Light from a xenon lamp's condenser crosses an open gap to the entrance slit of a monochromator. Enclose it, so that no direct ultraviolet escapes into the instrument and no stray light gets in.

Take the monochromator's front plate as datum. It is 5 mm thick and has an M22 x 1 hole on the light's axis. A mask lies against its far side, so nothing may stand out there. At the lamp end, a fixed ring with a 26 mm bore begins 103 mm from the plate. Inside it, the condenser's cell begins at 109 mm. The cell is shifted sideways to centre the light and must not be touched.

The light is 21 mm wide where it leaves the condenser and narrows toward the slit. The monochromator arrives with this part already on it and slides endways into the ring. The part carries only its own weight, beside a warm lamp house. One per instrument, 300 a year.

A plain tube that screws into the plate and slides into the ring needs no fixing at the lamp end. I make it 25 mm outside, with 0.5 mm all round in the ring's bore, and 108 mm long from its shoulder. It then enters the ring by 5 mm and stops 1 mm short of the condenser's cell. The overlap hides the gap from direct light.

The threaded end is 5 mm long, flush with the plate's far side. A 1.5 mm relief behind the thread lets the shoulder seat squarely.

The bore is 18 mm throughout. The light is still about 20 mm wide at the mouth, so this trims its edge, but it leaves 1.2 mm of metal under the 20.4 mm relief.

Everything is round about one axis, so I turn it from 6061. Black anodising keeps the inside from passing on scattered light.

The model, in CadQuery:

```python
"""Lamp tube."""

import cadquery as cq

PLATE_T = 5
LAMP_TUBE_L = 108
TUBE_D = 25
TUBE_BORE = 18


def turned(outline):
    """A closed outline of radius and z, revolved about z."""
    return cq.Workplane("XZ").polyline(outline).close().revolve(360, (0, 0), (0, 1))


def tube_outline(length):
    return [(TUBE_D / 2, length), (TUBE_D / 2, 0), (10.2, 0), (10.2, -1.5), (11, -1.5), (11, -PLATE_T + 0.7), (10.3, -PLATE_T)]


length = LAMP_TUBE_L

result = turned([(TUBE_BORE / 2, length), *tube_outline(length), (TUBE_BORE / 2, -PLATE_T)])
```
